- Carries one rear motor of a 5-inch quadcopter, and is replaced when it breaks.
- Frame datum, x forward: motor axis at (−88, 106), M3 screws at (−23.7, 25) and (−14.4, 9.8). The other side is the mirror image; one part should serve both.
- Two plates 5.5 mm apart clamp the root. There is no room for a nut above the inner screw, which comes from below.
- The root stops against a key with faces at x = −4 and y = 2.5.
- Motor: M3 on circles of 16 to 19 mm. Its shaft end, 7.5 mm across, stands 1.2 mm out of its base.
- Load: 15 N of thrust; a 100 N knock at the motor, square to the propeller, is wanted.
- 600 a year.

A flat bar that fills the 5.5 mm gap is routed from woven carbon-fibre epoxy plate, laid so that half its fibres run along the arm. The outer screw is 103.4 mm from the motor and takes the most bending. The arm is 17.9 mm wide there, less a 3.2 mm hole, so 15 N gives 1,550 / 74 = 21 MPa. The 100 N knock gives 140 MPa and would break phenolic laminate, which fails in bending at about 100 to 135 MPa. A quick change would not make up for that. The carbon plate bears 400 MPa or more, nearly three times what the knock gives. It also conducts, so the routed edges are sanded smooth, lest they chafe through the motor's leads.

Outward, the bar narrows with the bending to 9.7 mm, then widens to the motor pad. Four slots cover both ends of the screw-circle range.

To serve both sides the arm is turned over. So the shaft recess, 8 mm wide and 1.5 mm deep, is cut in both faces, and 2.5 mm stays between. The inner hole is tapped M3 right through, with a lead at each mouth, because no nut fits. The root's faces stand 0.1 mm off the key.

CAD program (build123d, mm):

```python
"""Rear arm. The origin is on the motor's axis, in one face; x runs along the arm, from the outer screw toward the motor.
REAR_MOTOR, REAR_BOLTS, REAR_ROOT and the key's faces are in the frame's x and y."""

import math
from build123d import *

ARM_T = 5.5  # woven carbon-fibre epoxy plate, half its fibres along x
M3 = 3.0
M3_CLEAR = 3.2
THREAD_LEAD = 0.25  # chamfer at each mouth of an arm's tapped hole
REAR_MOTOR = (-88.0, 106.0)
REAR_BOLTS = [(-23.7, 25.0), (-14.4, 9.8)]
PAD = [(24.4, 0, 6.3), (7.4, 10.7, 3), (1.5, 9.2, 14), (-7.6, 12.4, 4)]
NECK = (-20, 4.6, 26)
FLARE_X, FLARE_Y, FLARE_R = -67.0, 6.1, 80.0
MOTOR_PCD = (16.0, 19.0)  # M3 motor faces, 16 x 16 to 16 x 19
RECESS_D, RECESS_DEPTH = 8.0, 1.5  # clears the motor's circlip; on both faces, so that an arm fits either side
TIP_HOLE_X, TIP_HOLE_D = 12.0, 6.0
KEY_SPINE = 2.5
KEY_BAR = (-4.0, 6.0)
KEY_PLAY = 0.1
ROOT_Y = KEY_SPINE + KEY_PLAY
ROOT_REAR_X = KEY_BAR[0] - KEY_PLAY
REAR_ROOT = [(-31.6, 20.3, 10), (-17, ROOT_Y, 3), (ROOT_REAR_X, ROOT_Y, 2), (ROOT_REAR_X, 10, 3), (-13.6, 19.5, 8), (-16.2, 29.8, 2)]


def flipped(corners):
    return [(x, -y, r) for x, y, r in reversed(corners)]


def profile(corners, plane=Plane.XY, grow=0.0):
    """The sketch of a polygon with rounded corners, grown all round if asked."""
    with BuildSketch(plane) as sketch:
        with BuildLine():
            FilletPolyline(*[c[:2] for c in corners], radius=[c[2] for c in corners], close=True)
        make_face()
        if grow:
            offset(amount=grow)
    return sketch.sketch


def heading(motor, bolts):
    """An arm points from its outer bolt to its motor."""
    return math.degrees(math.atan2(motor[1] - bolts[0][1], motor[0] - bolts[0][0]))


def on_arm(motor, bolts, x, y):
    """A point of the frame in that arm's coordinates."""
    spot = Vector(x - motor[0], y - motor[1]).rotate(Axis.Z, -heading(motor, bolts))
    return spot.X, spot.Y


def motor_slots(width, z=0.0):
    inner, outer = MOTOR_PCD
    with BuildSketch(Plane.XY.offset(z)) as sketch:
        with PolarLocations((inner + outer) / 4, 4, start_angle=45):
            SlotCenterToCenter((outer - inner) / 2, width)
    return sketch.sketch


motor = REAR_MOTOR
bolts = REAR_BOLTS
root = REAR_ROOT

beam = [*PAD, NECK, (FLARE_X, FLARE_Y, FLARE_R)]
outer, inner = (on_arm(motor, bolts, *bolt) for bolt in bolts)
with BuildPart() as part:
    extrude(profile(beam + [(*on_arm(motor, bolts, x, y), r) for x, y, r in root] + flipped(beam[1:])), ARM_T)
    extrude(motor_slots(M3_CLEAR), ARM_T, mode=Mode.SUBTRACT)
    with Locations(outer):
        Hole(M3_CLEAR / 2)
    with Locations(Location(inner, (180, 0, 0)), Location((*inner, ARM_T))):  # tapped M3 through
        CounterSinkHole(M3 / 2, M3 / 2 + THREAD_LEAD, counter_sink_angle=90)
    with Locations((TIP_HOLE_X, 0)):
        Hole(TIP_HOLE_D / 2)
    with Locations((0, 0, RECESS_DEPTH / 2), (0, 0, ARM_T - RECESS_DEPTH / 2)):
        Cylinder(RECESS_D / 2, RECESS_DEPTH, mode=Mode.SUBTRACT)

result = part.part
```
